A robot's drive wheel unit hangs from the robot's frame by this part. Distances run from the motor's front seat, and heights from the wheel axis. A 71.97 mm gearbox nose sticks out of the seat toward the wheel and centres the part. The seat has four M6 threads on an 86 mm circle at 45° and a 4 mm dowel, 5 proud, 42.5 to one side; the motor behind it needs a 99 mm circle. The wheel's rim turns 17.5 in front. The frame lies 49 above the axis, with M6 screws 50 to either side, 7 in front of the seat and 43 behind. Two cable plugs, 12 across, lie 36.3 to either side and 38.2 up, from 30 behind the seat. Nothing may hang lower than 50. The floor, 62.5 down, pushes up with 2,450 N, 36.15 in front of the seat, and outward with 1,225 N in a skid; torque reaches 37 Nm. Yearly need: 2,000.

The wheel stands outside both screw rows, so the part needs a stiff plate at the front and a reach to the rear screws. I sand cast it in ductile iron, with 1° of draft, and mill seat, bore and top.

The plate is 16 thick, which leaves 1.5 to the rim, and its 72 bore takes the load from the nose. Two cheeks run back 51 more. In a skid, about the plate's front edge, the rear screws hold (2,450 × 20.15 + 1,225 × 111.5) / 59 = 3,152 N, which two M6 carry. The cheeks are 15 to 17 wide at the top, for 12 mm deep M6 threads with metal all round. They stand 85 apart, which clears the plugs, and a 101 relief clears the motor. Their undersides slope at 40° to save iron. The bowed bottom edge hangs 47 below the axis. The motor screws' heads are sunk 6.5, so they stay clear of the wheel.

The part in CadQuery (millimetres):

```python
"""Bracket.

The origin is on the wheel axis in the plate's front face, 16 in front of the motor's seat; Z runs back toward the motor, and Y is up.
BRACKET_FRONT and the stations in PAD_HOLES count from the wheel's outer face, 41 in front of the origin.
"""

import math
import cadquery as cq

CLEAR = {3: 3.4, 4: 4.3, 5: 5.3, 6: 6.6}  # clearance holes
COUNTERBORE = {3: 6.2, 4: 7.5, 5: 9.5, 6: 11}
PITCH = {3: 0.5, 4: 0.7, 5: 0.8, 6: 1.0}
DOWEL_D = 4
DOWEL_L = 10
GEARBOX_D = 72
BRACKET_FRONT, PLATE_T, BRACKET_L = 41, 16, 67
BRACKET_W, BRACKET_TOP, BRACKET_BOTTOM = 119.6, 49, 47
BRACKET_BOW, BRACKET_BLEND, BRACKET_EDGE = 83, 15, 5
CHEEK_GAP, CHEEK_CORNER = 85, 4
CHEEK_KNEE, CHEEK_SLOPE, CHEEK_BLEND = 22, 40, 30  # height at which the slope would meet the cheek's end
SAND_DRAFT = 1
RELIEF_D = 101  # room for the motor's ribs
PAD_HOLES = [(x, station) for x in (-50, 50) for station in (50, 100)]  # M6, to the vehicle's chassis
PAD_THREAD = 12
MOUNT_CIRCLE = 86
MOUNT_SUNK = 6.5
MOUNT_DOWEL = (42.5, 0)


def turned(points):
    """A piece turned about Z, from the (diameter, station) corners of its half section."""
    return cq.Workplane("XZ").polyline([(d / 2, z) for d, z in points]).close().revolve(360, (0, 0, 0), (0, 1, 0))


def drilled(d, depth, tap=None, thread=0):
    """A blind hole along +Z with the drill's point; tapped, it has the major diameter over the thread."""
    mouth = [(tap, 0), (tap, thread), (d, thread)] if tap else [(d, 0)]
    return turned([(0, 0), *mouth, (d, depth), (0, depth + d / 2 / math.tan(math.radians(70)))])


def tapped(size, thread):
    return drilled(size - PITCH[size], thread + 2 * PITCH[size], size, thread)


DOWEL_HOLE = DOWEL_L / 2 + 1


def bracket_blank(top=BRACKET_TOP):
    """Plate and cheeks, without holes."""
    rise = BRACKET_BOW - BRACKET_BOTTOM
    foot = (BRACKET_W / 2, rise - math.sqrt(BRACKET_BOW**2 - (BRACKET_W / 2) ** 2))
    over = top + BRACKET_EDGE
    front = (
        cq.Sketch()
        .segment(foot, (foot[0], over))
        .segment((-foot[0], over))
        .segment((-foot[0], foot[1]))
        .arc((-foot[0], foot[1]), (0, -BRACKET_BOTTOM), foot)
        .assemble()
        .vertices("<Y")
        .fillet(BRACKET_BLEND)
        .reset()
    )
    slope_end = CHEEK_KNEE - (BRACKET_L - PLATE_T) * math.tan(math.radians(CHEEK_SLOPE))
    side = (
        cq.Workplane("YZ")
        .polyline([(top, 0), (top, BRACKET_L), (CHEEK_KNEE, BRACKET_L), (slope_end, PLATE_T), (-BRACKET_BOW, PLATE_T), (-BRACKET_BOW, 0)])
        .close()
        .extrude(BRACKET_W, both=True)
        .edges(cq.selectors.NearestToPointSelector((0, CHEEK_KNEE, BRACKET_L)))
        .fillet(CHEEK_BLEND)
    )
    widen = BRACKET_L * math.tan(math.radians(SAND_DRAFT))
    gap = (
        cq.Workplane("XZ")
        .polyline([(-CHEEK_GAP / 2, PLATE_T), (CHEEK_GAP / 2, PLATE_T), (CHEEK_GAP / 2 + widen, PLATE_T + BRACKET_L), (-CHEEK_GAP / 2 - widen, PLATE_T + BRACKET_L)])
        .close()
        .extrude(BRACKET_W, both=True)
        .edges("|Y")
        .edges("<Z")
        .fillet(CHEEK_CORNER)
    )
    relief = cq.Solid.makeCone(RELIEF_D / 2, RELIEF_D / 2 + widen, BRACKET_L, cq.Vector(0, 0, PLATE_T), cq.Vector(0, 0, 1))
    return (
        cq.Workplane("XY")
        .placeSketch(front)
        .extrude(BRACKET_L, taper=SAND_DRAFT)
        .faces("<Z")
        .edges("not >Y")
        .fillet(BRACKET_EDGE)
        .intersect(side)
        .cut(gap)
        .cut(cq.Workplane(obj=relief))
    )


bracket = (
    bracket_blank()
    .cut(turned([(0, 0), (GEARBOX_D, 0), (GEARBOX_D, PLATE_T - 0.8), (GEARBOX_D + 1.6, PLATE_T), (0, PLATE_T)]))
    .copyWorkplane(cq.Workplane("XY"))
    .polarArray(MOUNT_CIRCLE / 2, 45, 360, 4)
    .circle(CLEAR[6] / 2)
    .cutBlind(PLATE_T)
    .copyWorkplane(cq.Workplane("XY"))
    .polarArray(MOUNT_CIRCLE / 2, 45, 360, 4)
    .circle(COUNTERBORE[6] / 2)
    .cutBlind(MOUNT_SUNK)
    .cut(drilled(DOWEL_D, DOWEL_HOLE).rotate((0, 0, 0), (1, 0, 0), 180).translate((*MOUNT_DOWEL, PLATE_T)))
)
pad_hole = tapped(6, PAD_THREAD).rotate((0, 0, 0), (1, 0, 0), 90)
for x, station in PAD_HOLES:
    bracket = bracket.cut(pad_hole.translate((x, BRACKET_TOP, station - BRACKET_FRONT)))

result = bracket
```
